A motor starter's heat sink must be earthed, but it sits inside a plastic housing. This part brings the earth connection outside, where the installer screws on a ring lug from the front.

Measured from an M4 tapped hole in the sink's face:
- the sink ends 6 mm away, and the housing's outer face is 31.5 mm away in the same direction;
- 29.75 mm away the part passes a moulded frame, 2 mm thick, with a window 12.4 mm wide, from 0.5 mm below the sink's face to 4.5 mm above it;
- 6 mm away in the opposite direction stands the foot of a plastic transformer case, 3 mm high and wider than the part.

Requirements:
- take an M4 screw and lug outside, clear of the housing, with no loose nut;
- not turn when the lug's screw is tightened to 1.2 N·m;
- conduct at least as well as 6 mm² of copper at every section;
- resist tarnish at both contact faces.

A flat bar does all of this without a bend. It is blanked from 4 mm brass, drilled, tapped and tinned. Brass takes a thread well, and 4 mm gives an M4 screw 5.7 pitches, so no nut is needed.

The bar is 12 mm wide and leaves 0.2 mm on each side in the frame's window. With the play at the sink's screw, a tightening torque turns it by less than 1° from its middle position before the frame holds it.

The narrowest section is beside the 4.5 mm clearance hole: 7.5 x 4 = 30 mm². Brass conducts about 28% as well as copper, so this equals 8.4 mm² of copper against the 6 asked.

The tapped hole is 42 mm from the sink's screw, which puts it 10.5 mm outside the housing, enough for an M4 lug and a screwdriver. The outer end runs 6 mm past its hole, and the corners are rounded to 2 mm. At the inner end 6 mm would leave no gap to the transformer case's foot: only the 0.25 mm of play at the sink's screw would take up an error in either part. That end therefore runs 5.5 mm past its hole, which leaves a gap of 0.5 mm.

The model, in OpenSCAD:

```openscad
// Earth bar.

$fn = 96;

BAR_NOSE = 6;
FOOT_GAP = 0.5;  // between the inner end and the transformer case's foot
EARTH_W = 12;
EARTH_T = 4;
EARTH_REACH = 42;
eps = 0.01;

// A rectangle with rounded corners, extruded from z[0] to z[1].
module block(x, y, z, r = 0) {
    translate([x[0], y[0], z[0]])
        linear_extrude(z[1] - z[0])
            offset(r = r) offset(delta = -r)
                square([x[1] - x[0], y[1] - y[0]]);
}

module holes(places, d, z) {
    for (p = places)
        translate([p[0], p[1], z[0] - eps])
            cylinder(d = d, h = z[1] - z[0] + 2 * eps);
}

difference() {
    block([-EARTH_W / 2, EARTH_W / 2], [-EARTH_REACH - BAR_NOSE, BAR_NOSE - FOOT_GAP], [0, EARTH_T], r = 2);
    holes([[0, 0]], 4.5, [0, EARTH_T]);
    holes([[0, -EARTH_REACH]], 4, [0, EARTH_T]);
}
```
